A welding positioner stands on two runners, and this is the one on the operator's side. Three 3/4 in floor anchors hold it, at 0, 757.2 and 1,366.8 mm from front to rear, and their nuts are tightened from above once the machine is in place. Two cross beams, 101.6 mm wide and 152.4 mm high, meet its inner side, centred on the second and third anchors; that side lies 40.65 mm inboard of the anchor row. The machine's body comes down onto the beams and overlaps the runner by 20 mm, so nothing there may stand above 152.4 mm. In the worst case the rear beam pulls upward with 65 kN. Thirty a year are needed for dusty welding shops.

The beams set the height, so I use stock S355 tube of 152.4 x 101.6 x 7.94 mm, sawn to 1,524 mm. It starts 50.8 mm ahead of the first anchor and ends 106 mm behind the last. The 20.64 mm anchor holes go through the bottom wall only, 10.15 mm inboard of the tube's middle.

The nuts must be reached from above. At the front, a 70 mm cut at 45 degrees takes away the top wall over the first anchor. Over the other two, the top wall has 50 mm holes. A socket drops through and moves 10 mm sideways to the nut, and its bar still clears the hole.

The bottom wall spans 86 mm between the sides. That is too far for 65 kN under a plain washer, so the rear nut needs a thick spreader plate, slid in through the tube's open end.

The model, in CadQuery:

```python
"""Near leg. x runs to the rear from 145.2 behind the first anchor; y = 0 and z = 0 are the tube's middle, with +y inboard and the floor at z = -76.2."""

import cadquery as cq

LEG_W, LEG_H, LEG_WALL, LEG_R = 101.6, 152.4, 7.938, 12.7
LEG_L, LEG_Y, TOE_X, TOE_CUT = 1524, 615, -196, 70
ANCHOR_D, ANCHOR_Y, ACCESS_D = 20.64, 604.85, 50  # 13/16 in holes for 3/4 in anchors, rows 47-5/8 in apart
POST_X = (612, 1221.6)
ANCHOR_X = (TOE_X + 50.8, *POST_X)


def rounded_bar(width, height, radius):
    return (
        cq.Workplane("YZ", origin=(TOE_X, 0, 0))
        .rect(width, height)
        .extrude(LEG_L)
        .edges("|X")
        .fillet(radius)
    )


leg = rounded_bar(LEG_W, LEG_H, LEG_R).cut(
    rounded_bar(LEG_W - 2 * LEG_WALL, LEG_H - 2 * LEG_WALL, LEG_R - LEG_WALL)
)

toe = (
    cq.Workplane("XZ")
    .polyline([(TOE_X, LEG_H / 2 - TOE_CUT), (TOE_X + TOE_CUT, LEG_H / 2), (TOE_X, LEG_H / 2)])
    .close()
    .extrude(LEG_W, both=True)
)
anchor_holes = (
    cq.Workplane("XY", origin=(0, 0, -LEG_H / 2))
    .pushPoints([(x, LEG_Y - ANCHOR_Y) for x in ANCHOR_X])
    .circle(ANCHOR_D / 2)
    .extrude(LEG_H / 2)
)
access_holes = (
    cq.Workplane("XY")
    .pushPoints([(x, 0) for x in POST_X])
    .circle(ACCESS_D / 2)
    .extrude(LEG_H / 2)
)

result = leg.cut(toe).cut(anchor_holes).cut(access_holes)
```
